A robot track stands on levelling studs, and each stud needs a foot that spreads its load on concrete and ties it down.

- Stud: M24, upright; its axis is the datum.
- Load: 16 kN down, 5 kN up, changing with every swing of the robot.
- Two bonded M16 anchors hold the foot. They are drilled from above with the track in place. The structure overhead ends 45 mm outward from the stud, so the anchors, with 30 mm washers, must lie beyond it.
- A nut on the stud has its underside 28 mm above the floor and must be able to come down at least 5 mm.
- Dry hall, dust.
- 2,640 a year.

A flat bar, sawn to 150 × 130 × 20 mm, needs only three holes. S235 is enough.

The M24 thread goes right through, 15 mm inward of the middle. The anchor holes, 20 mm, lie 63 mm outward from the stud and 40 mm to each side. A 30 mm washer then starts 48 mm out, 3 mm clear of the structure above.

The usual 17.5 mm clearance hole for M16 would be too small here. A bonded M16 anchor needs an 18 mm drill, which does not pass through 17.5 mm, and the plate is already in place under the track. A 20 mm hole leaves the drill 1 mm all round. If the drill strays by that much, the washer still covers the hole and clears the structure above.

With both anchors on one side, an upward pull bends the plate: 5 kN × 63 mm = 315 Nm. Across the anchor holes 90 mm of width remains, so the stress is 315,000 / (90 × 20² / 6) = 53 MPa, low for S235. The 20 mm thickness also leaves the nut 8 mm to come down. Under 16 kN the mean pressure on the concrete is 0.8 N/mm². Paint protects it.

The model, in FreeCAD:

```python
"""Floor plate.

The origin is the middle of the underside, x points outward and z up; the stud's axis is at x = -15.
FOOT_X, FLOOR_PLATE_X and ANCHOR_X are measured from the middle of the track.
"""

import FreeCAD as App
import Part
from FreeCAD import Vector

FOOT_X = 535
FLOOR_PLATE = (150, 130, 20)
FLOOR_PLATE_X = 550
ANCHOR_X = 598
ANCHOR_Y = 40
ANCHOR_HOLE = 20  # the 18 mm drill of a bonded M16 anchor passes through it


def drilled(x, y, d):
    """A cylinder that cuts a hole of diameter d through the plate."""
    return Part.makeCylinder(d / 2, FLOOR_PLATE[2] + 2, Vector(x, y, -1))


size = FLOOR_PLATE
plate = Part.makeBox(*size, Vector(-size[0] / 2, -size[1] / 2, 0))

stud = drilled(FOOT_X - FLOOR_PLATE_X, 0, 24)
anchors = [drilled(ANCHOR_X - FLOOR_PLATE_X, y, ANCHOR_HOLE) for y in (-ANCHOR_Y, ANCHOR_Y)]

result = plate.cut([stud, *anchors])
Part.show(result)
```
